Upper half of a folding quadcopter arm, used at two corners: 200,000 a year. Datum in mm: pivot axis, x along the arm, z 0 at its top.

- Pivot: body socket above, bore 5.3, from z −1.0. The motor's plug, 3.2 over corners, passes up the axis.
- Detent: a nose of radius 1.0 presses inward at 125°, at z −3.4 or −4.7 by corner, to hold two positions 117° apart on a barrel of radius 4; at the front corner a stop ends the swing at 112°.
- Motor: 6 × 20, axis y 5, z −4.3, front face x 41.3, 0.7 W of heat in hover; the pinion on its shaft is 3.5 across and reaches x 44.6.
- Rotor axis (48, 5): bush 3 × 1.5, underside z −1.3; gear 10.7 across below it; hub boss 3.9 across, down to z 1.1.
- Cover: closes from below at z −7.45, −5.95 near the pivot; four 1.2 screws, at (15.2, 5) and under the pegs.
- Guard pegs: three, 2.4 × 2.4, tops z −2.7, 7.7 from the rotor axis at 0°, ±136°.
- Landing: 4 N upward near the rotor axis.

Everything inside goes in from below, so the arm is an inverted trough that a two-plate mould makes without slides. ABS with walls of about 1 mm gives a beam 8.6 mm wide. At the step to the shallow root, 4 N on a lever of some 38 mm meets a section modulus of about 10.6 mm³: 14 MPa, against a yield near 40.

Two cradles, tight by 0.08 mm, grip the motor, and a rib stops its rear end. Six slots in the roof let its heat out. A comb keeps the two leads off the cover's screw.

The upper stub is 5.1 mm across with a 3.3 mm bore, so the plug just passes and the wires turn on the axis. The two detent notches, 0.45 mm deep, run the barrel's full depth, so one moulding suits both spring heights.

Over the rotor axis a dome rises 2.3 mm to give the bush a seat. A well in it, 4.6 mm across, lets the hub sit low. The guard pegs stand on three webbed feet that also take the outer screws.

The part in build123d (millimetres):

```python
"""Arm A."""

import functools
import math
from build123d import *

WALL = 1.0
DRAFT = 1.0
LEAST_DRAFT = 0.6
FINE_PILOT = 0.95
FINE_BOSS = 3
FINE_SCREW = 4
TIP_ROOM = 0.6
REACH, OFFSET = 48, 5
POD = (REACH, OFFSET)
ARM_W, ARM_H, ARM_EDGE_R = 8.6, 8.5, 0.4
ROOT_TOP, ROOT_BOTTOM, BARREL_R = -1.2, -7, 4
CREASE, CREASE_ANGLE, CREASE_RUN = 11.5, 40, 1.2
ROOT_OPEN_EDGE = [(7, OFFSET + ARM_W / 2), (2, 6.9), (-0.7, 3.8)]
ROOT_FOLD_EDGE = [(2.2, -3.2), (8.1, OFFSET - ARM_W / 2)]
COVER_T = 1.05
STUB_CHAMFER = 0.3
TOP_STUB_D, TOP_STUB_H, BARREL_BORE, WIRE_BORE = 5.1, 1.9, 4.8, 3.3  # a motor's plug passes through
POD_R, DOME_R, DOME_TOP_R, DOME_H = 6.7, 5, 2.9, 2.3
DOME_WELL_D, DOME_WELL_Z = 4.6, 0.8
VENT, VENT_X, VENT_PITCH = (2, 1.1), 32.5, (4.5, 3.6)
LUG_CIRCLE, LUG_ANGLE, LUG_D, PEG_D, PEG_TOP = 7.7, 136, 3.4, 2.4, -2.7
LUG_TOP = -5.1
LUGS = [0, LUG_ANGLE, -LUG_ANGLE]
ARM_SCREW_X, LEAD_Y, LEAD_D = 15.2, 2.2, 0.6
HINGES = {"front": ((-22, 16.3), 31.6, 112, 112), "rear": ((18, 17.3), 12.3, 63, 117)}
DETENT_ANGLE = 125
NOTCH_R = 1.1
NOTCH_DEPTH = 0.45
MOTOR_D, MOTOR_L, MOTOR_FACE, MOTOR_Z = 6, 20, 41.3, -4.3
CRADLES, CRADLE_PRESS = (24.5, 39.4), 0.08
MODULE = 0.3
PINION_TEETH = 9
PINION_SHIFT = 0.3
PINION_X = 42.4
PINION_TIP = MODULE * (PINION_TEETH / 2 + 1 + PINION_SHIFT)
PINION_ROOM = 0.35
BUSH_D = 3
BUSH_L = 1.5
TOP_BUSH_Z = -1.3
BUSH_BOSS_D = 5
SHAFT_D = 1.5
BUSH_PRESS = 0.04
LOW = (Align.CENTER, Align.CENTER, Align.MIN)
HIGH = (Align.CENTER, Align.CENTER, Align.MAX)
CUT, COMMON = Mode.SUBTRACT, Mode.INTERSECT
SEAM_Z = COVER_T - ARM_H


def tan(degrees):
    return math.tan(math.radians(degrees))


def toward(length, degrees, start=(0, 0)):
    return (start[0] + length * math.cos(math.radians(degrees)), start[1] + length * math.sin(math.radians(degrees)))


def polygon(points, plane=Plane.XY):
    """A closed sketch; a third number rounds that corner."""
    corners = [p[:2] for p in points]
    clockwise = sum((b[0] - a[0]) * (b[1] + a[1]) for a, b in zip(corners, corners[1:] + corners[:1])) > 0
    with BuildSketch(plane) as sketch:
        Polygon(*(corners[::-1] if clockwise else corners), align=None)
        for x, y, radius in (p for p in points if len(p) == 3):
            fillet(sketch.vertices().sort_by_distance((x, y, 0))[0], radius)
    return sketch.sketch


def rectangle(x0, x1, y0, y1, *radius):
    return polygon([(x0, y0, *radius), (x1, y0, *radius), (x1, y1, *radius), (x0, y1, *radius)])


def upright(part):
    return part.faces().filter_by(lambda f: abs(f.normal_at().Z) < 1e-6)


def drafted(sketch, root, tip, angle=DRAFT):
    """A sketch extruded from the height root to the height tip, narrowing as it goes; a negative angle widens it."""
    way = (0, 0, math.copysign(1, tip - root))
    with BuildPart() as prism:
        extrude(sketch.moved(Pos(Z=root)), abs(tip - root), dir=way)
        if angle:
            draft(upright(prism), Plane((0, 0, root), z_dir=way), angle)
    return prism.part


def across(profile, half=40):
    """A side profile (x, z) extruded to both sides."""
    with BuildPart() as prism:
        extrude(polygon(profile, Plane.XZ), half, both=True)
    return prism.part


def pegs(places, root, tip, d, angle=None, mode=Mode.ADD):
    """Bosses or cored holes of diameter d at the height tip; long ones widen toward the height root."""
    height = abs(tip - root)
    angle = (LEAST_DRAFT if height > 3 else 0) if angle is None else angle
    with Locations(*(Plane((x, y, root), x_dir=(1, 0, 0), z_dir=(0, 0, tip - root)) for x, y in places)):
        if angle:
            Cone(d / 2 + height * tan(angle), d / 2, height, align=LOW, mode=mode)
        else:
            Cylinder(d / 2, height, align=LOW, mode=mode)


def pilots(places, face, tip, d):
    """Cored holes for tapping screws, of diameter d halfway, each with a lead-in."""
    taper = abs(tip - face) * tan(LEAST_DRAFT)
    pegs(places, face, tip, d - taper, LEAST_DRAFT, CUT)
    lead_ins(places, face, math.copysign(1, tip - face), d + taper - 0.01)


def lead_ins(places, z, inward, d, size=0.2):
    """Chamfers at the mouths of holes that run from the height z in the direction inward."""
    pegs(places, z, z + inward * size, d, 45, CUT)


def below_step(beam_z, root_z, shift=0):
    """All that lies under a level that steps, along the slanted crease, from the root's height to the beam's."""
    crease = CREASE + shift
    return across([(-40, root_z), (crease - CREASE_RUN, root_z), (crease, beam_z), (90, beam_z), (90, -60), (-40, -60)], 90).rotate(Axis.Z, CREASE_ANGLE)


def below_arm_seam():
    return below_step(SEAM_Z, ROOT_BOTTOM + COVER_T, 0.9)


def lug_places():
    return [toward(LUG_CIRCLE, a, POD) for a in LUGS]


def arm_screws():
    return [(ARM_SCREW_X, OFFSET), *lug_places()]


def notch_places():
    """Open and folded. A front arm meets its stop a little before the second notch, whose flank presses it there."""
    centre = BARREL_R + NOTCH_R - NOTCH_DEPTH
    return [toward(centre, DETENT_ANGLE + turn) for turn in (0, HINGES["rear"][3])]


def arm_plan():
    return polygon([(REACH, OFFSET + ARM_W / 2), *ROOT_OPEN_EDGE, *ROOT_FOLD_EDGE, (REACH, OFFSET - ARM_W / 2)])


def lug_plan():
    """The three feet of the guard pegs, webbed to the pod."""
    with BuildSketch() as lugs:
        for angle, place in zip(LUGS, lug_places()):
            with Locations(Location(toward(-0.8, angle, place), angle)):
                SlotCenterToCenter(1.6, LUG_D)
    return lugs.sketch


@functools.cache
def arm_rooms():
    """The channel for motor and leads, the barrel's bore, the pinion's tunnel and the gear chamber."""
    inner = ARM_W / 2 - WALL - 0.05
    channel = [(MOTOR_FACE, OFFSET + inner), (7.4, OFFSET + inner), (2.6, 5.9), (-0.6, 1.9), (1.3, -1.6), (7.7, OFFSET - inner), (MOTOR_FACE, OFFSET - inner)]
    with BuildPart() as room:
        add(drafted(polygon(channel), -ARM_H, 0, LEAST_DRAFT))
        pegs([(0, 0)], -ARM_H, 0, BARREL_BORE)
        add(below_step(-WALL, ROOT_TOP - WALL, 0.9), mode=COMMON)
        with BuildSketch(Plane.XZ, mode=Mode.PRIVATE) as chamber:
            Polygon((0, -ARM_H), (POD_R - WALL + 0.05, -ARM_H), (POD_R - WALL - 0.05, -1.3), (DOME_R - 0.8, -0.8), (3.3, 0.3), (0, 0.3), align=None)
        revolve(chamber.sketch.moved(Pos(*POD)), Axis((*POD, 0), (0, 0, 1)))
        tunnel = PINION_TIP + PINION_ROOM
        add(drafted(rectangle(MOTOR_FACE - 0.5, PINION_X + 1.5, OFFSET - tunnel, OFFSET + tunnel, 0.4), MOTOR_Z + tunnel, -ARM_H, -DRAFT))
    return room.part


def motor_vents():
    with BuildSketch() as vents:
        with Locations((VENT_X, OFFSET)), GridLocations(*VENT_PITCH, 3, 2):
            SlotOverall(*VENT)
    return vents.sketch


def motor_bed(grow):
    with BuildPart() as bed:
        with BuildSketch(Plane.YZ.offset(MOTOR_FACE)):
            with Locations((OFFSET, MOTOR_Z)):
                Circle(MOTOR_D / 2 + grow)
        extrude(amount=-MOTOR_L)
    return bed.part


@functools.cache
def make_arm_a():
    side = (OFFSET - ARM_W / 2 + 0.5, OFFSET + ARM_W / 2 - 0.5)
    with BuildPart() as pod:
        with BuildSketch(Plane.XZ):
            with BuildLine():
                rim = POD_R + SEAM_Z * tan(DRAFT)
                Polyline((DOME_TOP_R, DOME_H), (0, DOME_H), (0, SEAM_Z), (POD_R, SEAM_Z), (rim, -0.8))
                RadiusArc((rim, -0.8), (rim - 0.6, -0.1), -0.8)
                Line((rim - 0.6, -0.1), (DOME_R, 0.2))
                RadiusArc((DOME_R, 0.2), (DOME_TOP_R, DOME_H), -2.6)
            make_face()
        revolve(axis=Axis.Z)
    with BuildPart() as guard_peg:
        with BuildSketch(Plane.XZ):
            add(polygon([(0, LUG_TOP), (PEG_D / 2, LUG_TOP), (PEG_D / 2 - 0.05, PEG_TOP, 0.9), (0, PEG_TOP)]))
        revolve(axis=Axis.Z)
    with BuildPart() as ribs:  # cradles and rear end stop of the motor
        for x in CRADLES:
            add(drafted(rectangle(x - WALL / 2, x + WALL / 2, *side), MOTOR_Z - 0.7, -WALL, -LEAST_DRAFT))
        add(motor_bed(-CRADLE_PRESS / 2), mode=CUT)
        grip = (MOTOR_D - CRADLE_PRESS) / 2
        add(drafted(rectangle(0, REACH, OFFSET - grip, OFFSET + grip), MOTOR_Z, -ARM_H, 0), mode=CUT)
        back = MOTOR_FACE - MOTOR_L - 0.1
        add(drafted(rectangle(back - 1.2, back, *side), MOTOR_Z + 1.5, -WALL, 0))
    with BuildPart() as comb:  # its two slots keep the motor's leads off the screw
        add(drafted(rectangle(ARM_SCREW_X - WALL / 2, ARM_SCREW_X + WALL / 2, *side), MOTOR_Z - 0.6, -WALL, -LEAST_DRAFT))
        with Locations(*((ARM_SCREW_X, OFFSET + y, MOTOR_Z + LEAD_D / 2 + 0.05) for y in (LEAD_Y, -LEAD_Y))):
            Box(2 * WALL, LEAD_D + 0.04, 2, align=HIGH, mode=CUT)
    with BuildPart() as arm:
        add(drafted(arm_plan(), SEAM_Z, 0))
        fillet(arm.edges().group_by(Axis.Z)[-1].filter_by(Axis.X), ARM_EDGE_R)
        pegs([(0, 0)], SEAM_Z, 0, 2 * (BARREL_R + SEAM_Z * tan(LEAST_DRAFT)))
        add(below_step(0.5, ROOT_TOP, 0.5), mode=COMMON)
        pegs([POD], 0, -0.3, 2 * POD_R + 1.2, 30, CUT)
        add(pod.part.moved(Pos(*POD)))
        add(drafted(lug_plan(), SEAM_Z, LUG_TOP, 0))
        with Locations(*lug_places()):
            add(guard_peg.part)
        pegs([toward(POD_R, a, POD) for a in (0, LUG_ANGLE + 2, -LUG_ANGLE - 2)], LUG_TOP, PEG_TOP - 0.6, 1.5, DRAFT)
        pegs([(0, 0)], ROOT_TOP, ROOT_TOP + TOP_STUB_H, TOP_STUB_D)
        chamfer(arm.edges().filter_by(GeomType.CIRCLE).filter_by(lambda e: (e.arc_center - Vector(0, 0, ROOT_TOP + TOP_STUB_H)).length < 0.01), STUB_CHAMFER)
        add([below_arm_seam(), arm_rooms()], mode=CUT)
        pegs(notch_places(), 0, SEAM_Z, 2 * NOTCH_R, LEAST_DRAFT, CUT)
        pegs([(0, 0)], ROOT_TOP + TOP_STUB_H, ROOT_TOP - WALL, WIRE_BORE, 0, CUT)
        lead_ins([(0, 0)], ROOT_TOP + TOP_STUB_H, -1, WIRE_BORE)
        add([ribs.part, comb.part])
        pegs([(ARM_SCREW_X, OFFSET)], -WALL, SEAM_Z, FINE_BOSS)
        pegs([POD], 0.4, TOP_BUSH_Z + 0.2, BUSH_BOSS_D)
        pegs([POD], TOP_BUSH_Z, TOP_BUSH_Z + BUSH_L, BUSH_D - BUSH_PRESS, 0, CUT)
        lead_ins([POD], TOP_BUSH_Z + 0.2, 1, BUSH_D - BUSH_PRESS, 0.3)
        pegs([POD], 0, DOME_H, SHAFT_D + 0.5, 0, CUT)
        pegs([POD], DOME_H, DOME_WELL_Z, DOME_WELL_D, 0, CUT)
        pilots(arm_screws()[:1], SEAM_Z, -WALL - 0.1, FINE_PILOT)
        pilots(arm_screws()[1:], SEAM_Z, FINE_SCREW - ARM_H + TIP_ROOM, FINE_PILOT)
        extrude(motor_vents(), -WALL, mode=CUT)
    return arm.part


result = make_arm_a()
```
